- Four of these stand between two level metal plates and carry a drone's payload, shielding it from rotor buzz above 80 Hz.
- The plates are 2 mm thick and 13.5 mm apart without load. Each has an 8 mm hole on the part's axis. The part must hold itself in both holes, without screws or glue.
- Travel from there is 3 mm up or down and 2.25 mm sideways, where other parts stop it.
- Load on each: 12.5 N at rest, and 62 N when someone pulls at the payload. That pull should not use up the travel.
- In two of the four, a retaining pin with a 3.4 mm shank goes up through the middle from below.
- A post with a 10 mm collar stands 14.8 mm from the axis.
- Sun, rain and frost. 2,400 a year.

The 62 N pull has to stay within 3 mm, so each ball needs more than 21 N/mm. A solid body of 50 Shore A silicone gives an estimated 25 N/mm, to be tested: 0.5 mm of sink at rest and 2.5 mm under the pull. A thin hollow ball would be softer and would reach the stop. Silicone also keeps its softness in frost.

The body bulges to 17.5 mm between the plates, which leaves about 1 mm to the post's collar at rest; at full sway the two may touch lightly. At each end an 8 mm neck, 2 mm long, fills the plate's hole. Behind it an 11 mm lip, 1.5 mm thick, holds it there. The lip tapers toward its end, so it can be pushed through.

A 3.4 mm bore runs right through for the pin. The mould forms it with a core pin, and its two halves part through the axis, which frees the undercut necks.

The part in CadQuery (millimetres):

```python
"""Damper ball. Stands on z = 0, the top of the lower plate."""

import cadquery as cq

SHEET = 2
DAMPER_D = 17.5
DAMPER_H = 13.5
DAMPER_NECK = 8
DAMPER_LIP = (11, 1.5)
DAMPER_BORE = 3.4

(lip, lip_t), neck, h = DAMPER_LIP, DAMPER_NECK / 2, DAMPER_H
ball = (
    cq.Workplane("XZ")
    .polyline([
        (lip / 2, 0), (neck, 0), (neck, -SHEET), (lip / 2, -SHEET),
        (lip / 2 - 0.8, -SHEET - lip_t), (DAMPER_BORE / 2, -SHEET - lip_t),
        (DAMPER_BORE / 2, h + SHEET + lip_t), (lip / 2 - 0.8, h + SHEET + lip_t),
        (lip / 2, h + SHEET), (neck, h + SHEET), (neck, h), (lip / 2, h),
    ])
    .threePointArc((DAMPER_D / 2, h / 2), (lip / 2, 0))
    .close()
    .revolve(360, (0, 0, 0), (0, 1, 0))
)

result = ball
```
